A machine weighing about 4.5 t stands on eight levelling mounts. This part joins one mount to the base.

- Datum: the mount's stud axis.
- Base sill: a box section with 12 mm corner radii, whose outer side face is 50 mm inboard of the stud. The part is welded to its flat underside, which should end up 60 to 80 mm above the floor.
- Mount: 50 mm high, M16 stud with 60 mm of thread pointing up, secured by a nut from above.
- Gussets: two, 10 mm thick, 40 mm to each side of the stud. They stand on the part from the sill's face to 40 mm beyond the stud.
- Load: 7 kN upwards at the stud, the mount's rating.
- Needed: 12,000 a year.

The sill's flat underside starts 62 mm inboard of the stud, so the bending moment there is 7 kN x 62 mm = 434 N m. A plate 110 wide and 20 thick has a section modulus of 7,333 mm³ and sees 59 MPa even without help from the gussets. S235 is ample.

The plate is 180 mm long. It reaches 80 mm under the sill for welding and 50 mm past the stud, which leaves 10 mm beyond the gussets' toes for their end welds. The 110 mm width leaves 10 mm outside each gusset for the same reason. With a 50 mm mount, 20 mm of plate puts the sill 70 mm above the floor.

It is a flat laser-cut blank with 10 mm corners and one 17.5 mm clearance hole. The same blank serves both sides of the machine, turned round.

The model, in FreeCAD:

```python
"""Foot plate."""

import FreeCAD as App
import Part
from FreeCAD import Vector

CLEARANCE = {3: 3.4, 4: 4.5, 5: 5.5, 6: 6.6, 8: 9, 10: 11, 12: 13.5, 16: 17.5, 20: 22}
FOOT_W = 110
FOOT_REACH = (-130, 50)
FOOT_T = 20
MOUNT_STUD = 16

low, high = FOOT_REACH
plate = Part.makeBox(FOOT_W, high - low, FOOT_T, Vector(-FOOT_W / 2, low, 0))
corners = [e for e in plate.Edges if abs(e.BoundBox.ZLength - FOOT_T) < 0.001]
plate = plate.makeFillet(10, corners)

bore = Part.makeCylinder(CLEARANCE[MOUNT_STUD] / 2, FOOT_T)
result = plate.cut(bore)
Part.show(result)
```
